- Holds a scissor table up while someone works under it, whatever the hydraulics do.
- Datum: the axis of a 20 mm shaft that swings the prop by half a turn, from stowed to working. The prop must turn with the shaft.
- The shaft lies in a fork with a 26 mm gap.
- A flat steel bearer lies 60 mm below the axis and reaches 75 mm to the working side and 125 mm to the stowed side. The prop rests on it in both positions.
- At service height the table's cross tube stands 220 mm from the axis, level with it. It touches with a rounded corner of 15 mm radius, within 5 mm of that level, and pushes 16 kN toward the shaft.
- With the table down, the tube comes within 49 mm of the axis.
- Stowed, the prop has 280 mm of room. On its way over the top it must pass a cross beam that stands 225 mm from the axis on the stowed side, 40 to 120 mm above it.
- 40 a year.

The tube pushes straight at the shaft, so the prop is a short strut, 220 mm from axis to tip. It is laser-cut from 25 mm S355, which leaves 1 mm of play in the fork.

The tip is a flat 40 mm high. It takes the tube's contact with room to spare. The tube's rounded corner touches it along a line, where the steel yields until a strip at most 16,000 / (25 × 345) = 1.9 mm high carries the push; this leaves a shallow dent and does not weaken the strut. Behind it the full section sees 16,000 / (40 × 25) = 16 MPa. At the shaft the pressure is 16,000 / (20 × 25) = 32 MPa.

The outline is symmetrical about its long axis. A heel stands out 60 mm on each side, so one rests on the bearer when the prop is stowed and the other when it is thrown over. Both times the strut lies level. On the way over, the tip's corners swing at √(220² + 20²) = 221 mm and pass the cross beam, whose nearest edge is √(225² + 40²) = 229 mm from the axis. Round the shaft the plate has a 30 mm radius, which stays clear of the tube when the table is down. A 6 mm cross hole takes a pin that locks prop and shaft together.

The part in FreeCAD (millimetres):

```python
"""Service prop. One heel lies on the bearer when it is stowed, the other when it is thrown over."""

import FreeCAD as App
import Part
from FreeCAD import Vector

ARM_T = 25
LUG_H = 48
BASE_T = 12
PROP_L = 220
PROP_R = 30
PROP_SHAFT_D = 20
PROP_PLAY = 0.5
PROP_PIN = 6
PROP_UP = BASE_T + LUG_H


side = [(10, PROP_R - 5), (25, PROP_UP), (45, PROP_UP), (PROP_L, 20)]
points = [Vector(x, -y, 0) for x, y in side] + [Vector(x, y, 0) for x, y in side[::-1]]
arm = Part.Face(Part.makePolygon(points + points[:1])).extrude(Vector(0, 0, ARM_T))
prop = Part.makeCylinder(PROP_R, ARM_T).fuse(arm).removeSplitter()

shaft_hole = Part.makeCylinder((PROP_SHAFT_D + PROP_PLAY) / 2, ARM_T + 2, Vector(0, 0, -1))
pin_hole = Part.makeCylinder(
    PROP_PIN / 2, 2 * PROP_R + 2, Vector(0, -PROP_R - 1, ARM_T / 2), Vector(0, 1, 0)
)
prop = prop.cut(shaft_hole).cut(pin_hole)

result = prop
Part.show(result)
```
